On a washer's roof, one duct brings hot vapour to a shallow box, which shares it between two condensers. Design the box's lid; two a year.

Datum is the middle of the box, x along it and y to the rear. The box is 1,404 mm long over its end plates and sits between two roof beams whose faces are 500 mm apart. The lid's top has to be level with the beams. The vapour duct, 133 mm outside and 125 mm inside, is welded on from above at (70, −150) and puts about 260 N there. The condensers have flat undersides 220 mm wide, centred at x = ±595, with 124 mm openings at y = 130. The beams carry their weight. Every joint must be vapour-tight.

Three connections on one flat plate leave only plain seams to weld tight. I choose 3 mm 304, laser cut and without folds, because the condensers have to lie flat on it.

The plate is 500 mm wide, which fills the space between the beams. It is 1,420 mm long. That puts 8 mm beyond each end of the box for a fillet weld, and carries the plate just past the condensers' undersides, which end at x = 705.

All three openings are 124 mm. Under the duct that leaves a narrow ledge inside its 125 mm bore, so the tube stands fully on metal; at the condensers it matches their own openings.

The duct stands only 100 mm from a beam. Even in the middle of the 500 mm span, 260 N would bend a plate with welded edges by about 1 mm.

CAD program (CadQuery, mm):

```python
"""Plenum top."""

import cadquery as cq

SHEET_T = 3
TUBE = 70
ROOF_BEAMS_Y = (2585, 3155, 3480)  # one in front of the condensers, two under them
VAPOUR_X = (-2080, 70)
VAPOUR_Y = 2720
CONDENSER_X = 595
PLENUM_LENGTH = 1400
PLENUM_PORT_Y = 3000
PLENUM_Y, PLENUM_WIDTH = sum(ROOF_BEAMS_Y[:2]) / 2, ROOF_BEAMS_Y[1] - ROOF_BEAMS_Y[0] - TUBE

ports = [(VAPOUR_X[1], VAPOUR_Y), (-CONDENSER_X, PLENUM_PORT_Y), (CONDENSER_X, PLENUM_PORT_Y)]

result = (
    cq.Workplane("XY")
    .rect(PLENUM_LENGTH + 20, PLENUM_WIDTH)
    .pushPoints([(x, y - PLENUM_Y) for x, y in ports])
    .circle(124 / 2)
    .extrude(SHEET_T)
)
```
